Between a polished steel probe tube, 19 mm in diameter, and the steel spring clip that grips it, this piece lets the tube slide by hand without being scratched. The clip's jaws close at 11 mm radius over a height of 24 mm, and its flat base lies 14.4 mm behind the tube's axis; two M3 pan-head screws, with heads 5.6 mm across and 2.4 high, stand 14 mm apart at 5 and 19 mm below the clip's top, and hold this piece and the clip together. The tube is threaded in from above, and its end starts at 18 mm diameter. A collar 23 mm across may land on top with 200 N. It works in splashes; 20 are made a year.

Acetal slides well on polished steel and hardly swells in water. At 20 a year it is milled from block, with bore, back and outline cut in one set-up.

The bore is 19 mm with a 1.5 mm wall, which fills the 11 mm jaw radius. A 7 mm slit in front lets the jaws squeeze the wall onto the tube, and lets the 5.6 mm screw heads and a driver through.

Tangent flanks run back to an 8 mm wide flat on the clip's base. The heads sit in 6 mm bores on a 2 mm floor. Of the 4.9 mm between back and tube, floor and head take 4.4, so 0.5 mm stays clear.

The liner is 26 mm high. A 30° funnel at each end opens to 20.6 mm and guides the tube in. The rim left on top, about 42 mm², carries the collar's 200 N at under 5 MPa.

The model, in build123d:

```python
"""Clip liner. A slit acetal bush between the jaws and the tube; its top is at z = 0."""

from math import acos, atan2, degrees, hypot, radians, tan
from build123d import *

M3_CLOSE = 3.1
CLIP_T = 0.6
CLIP_H = 24
CLIP_SCREW_PITCH = 14
CLIP_STANDOFF = 15  # back of the clip's base to tube axis
LINER_LIP = 2  # below the clip
LINER_H = CLIP_H + LINER_LIP
LINER_WALL, LINER_SLIT = 1.5, 7  # the slit passes the clip's screws, but not the tube: 200 N sideways opens it elastically
LINER_BACK_W, LINER_FLOOR, LINER_BORE_D = 8, 2, 6  # the clip's screws hold the liner by its back
LINER_LEAD, LINER_LEAD_ANGLE = 0.8, 30  # a funnel at each end
TUBE_D = 19
HANG = (Align.CENTER, Align.CENTER, Align.MAX)
BOTH = (-1, 1)
X = Vector(1, 0, 0)


def half_section(*points):
    """Half of a round piece's section, from (radius, height) corners."""
    with BuildSketch(Plane.XZ) as section:
        with BuildLine():
            Polyline(*points, close=True)
        make_face()
    return section.sketch


LINER_R, LINER_BACK = TUBE_D / 2 + LINER_WALL, CLIP_STANDOFF - CLIP_T
LINER_SCREW_Z = [(s * CLIP_SCREW_PITCH - CLIP_H) / 2 for s in BOTH]


def liner_outline():
    """Round in front, with two tangent flanks that run to the flat back."""
    corner = (-LINER_BACK, LINER_BACK_W / 2)
    touch = degrees(atan2(corner[1], corner[0]) - acos(LINER_R / hypot(*corner)))
    with BuildSketch() as outline:
        with BuildLine():
            front = CenterArc((0, 0), LINER_R, -touch, 2 * touch)
            Polyline(front @ 1, corner, (corner[0], -corner[1]), front @ 0)
        make_face()
    return outline.sketch


outline, bore, lead = liner_outline(), TUBE_D / 2, LINER_LEAD / tan(radians(LINER_LEAD_ANGLE))
way = half_section((0, 0), (bore + LINER_LEAD, 0), (bore, -lead), (bore, lead - LINER_H), (bore + LINER_LEAD, -LINER_H), (0, -LINER_H))
with BuildPart() as liner:
    extrude(outline, -LINER_H)
    revolve(way, Axis.Z, mode=Mode.SUBTRACT)
    with Locations((LINER_R, 0)):
        Box(LINER_R, LINER_SLIT, LINER_H, align=HANG, mode=Mode.SUBTRACT)
    with Locations(*[Plane((0, 0, z), z_dir=X) for z in LINER_SCREW_Z]):
        CounterBoreHole(M3_CLOSE / 2, LINER_BORE_D / 2, LINER_BACK - LINER_FLOOR)

result = liner.part
```
